Design the piece that joins a gear motor's shaft to a track sprocket made of two discs. All distances run outward from the outer face of the robot's side wall.

The shaft is 4 mm in diameter with a flat, 3.5 mm across. The flat starts at 2 mm and the shaft ends at 12.5 mm. A retaining clip on it reaches 1.2 mm. The inner disc lies from 16.5 to 19 mm and has a D-shaped bore, 8.2 mm in diameter, its flat 3.1 mm from the axis. The outer disc's inner face is at 35 mm; it has a 4.2 mm hole in the middle. Posts already hold the discs apart.

Peak torque is 0.29 N m, and the track pulls with 16 N at 27 mm. A technician must be able to remove the hub with hex keys. We make 2,000 a year, for dry rooms.

Torque comes in on a flat and leaves on a flat, with everything else round, so I turn the hub 12 mm across from 6061-T6 bar and mill the rest. It is 33 mm long, starting 2 mm off the wall and so clear of the clip.

The 4 mm bore is 12 mm deep and takes 10.5 mm of shaft. Two M3 set screws bear on the flat, 3.5 and 7.5 mm from the end. The 12 mm diameter gives them 4 mm of thread, so an M3 x 4 screw doesn't stick out.

The outer end is an 8 mm spindle with a flat, 7 mm across, to key the inner disc. Its end is tapped M4, 15.5 mm deep, for a screw that clamps the outer disc. The collar stops 0.2 mm short of the inner disc; otherwise the hub might seat there first and leave the outer disc unclamped.

CAD program (FreeCAD, mm):

```python
"""Hub. z runs outward from its inner end, which lies 2 mm off the wall's outer face. TRACK_X and HUB_X count from the robot's middle, 49 mm inside that face."""

import FreeCAD as App
import Part
from FreeCAD import Vector

SHEET = 2.5
TRACK_X = 76
TOOTH_ROWS = 18.5
DISC_GAP = TOOTH_ROWS - SHEET  # between the sprocket's two discs
EDGE = 0.3
SHAFT_D = 4
HUB_X, HUB_D = 51, 12
SPINDLE_D, SPINDLE_FLAT, SPINDLE_PLAY = 8, 7, 0.2
HUB_L = TRACK_X + DISC_GAP / 2 - HUB_X
COLLAR_L = HUB_L - TOOTH_ROWS - SPINDLE_PLAY
HUB_BORE_L, HUB_BORE_DRILL, HUB_DRILL_L = 12, 3.8, 12.8
HUB_TAP, HUB_TAP_L, HUB_TAP_DRILL = 4, 15.5, 3.3
SET_SCREW_D = 3
SET_SCREWS = (3.5, 7.5)

outside = [
    (HUB_D / 2 - EDGE, 0), (HUB_D / 2, EDGE),
    (HUB_D / 2, COLLAR_L - EDGE), (HUB_D / 2 - EDGE, COLLAR_L),
    (SPINDLE_D / 2, COLLAR_L),
    (SPINDLE_D / 2, HUB_L - EDGE), (SPINDLE_D / 2 - EDGE, HUB_L),
]
thread = [
    (HUB_TAP / 2 + EDGE, HUB_L), (HUB_TAP / 2, HUB_L - EDGE),
    (HUB_TAP / 2, HUB_L - HUB_TAP_L), (HUB_TAP_DRILL / 2, HUB_L - HUB_TAP_L),
    (HUB_TAP_DRILL / 2, HUB_DRILL_L + 0.1),
]
bore = [  # H7, for the motor's 4 mm D shaft
    (HUB_BORE_DRILL / 2, HUB_DRILL_L), (HUB_BORE_DRILL / 2, HUB_BORE_L),
    (SHAFT_D / 2, HUB_BORE_L),
    (SHAFT_D / 2, EDGE), (SHAFT_D / 2 + EDGE, 0),
]
points = [Vector(x, 0, z) for x, z in outside + thread + bore]
section = Part.Face(Part.makePolygon(points + points[:1]))
hub = section.revolve(Vector(0, 0, 0), Vector(0, 0, 1), 360)

flat = Part.makeBox(SPINDLE_D, SPINDLE_D, HUB_L, Vector(SPINDLE_FLAT - SPINDLE_D / 2, -SPINDLE_D / 2, COLLAR_L))
hub = hub.cut(flat)

for z in SET_SCREWS:
    hub = hub.cut(Part.makeCylinder(SET_SCREW_D / 2, HUB_D, Vector(0, 0, z), Vector(1, 0, 0)))

result = hub
Part.show(result)
```
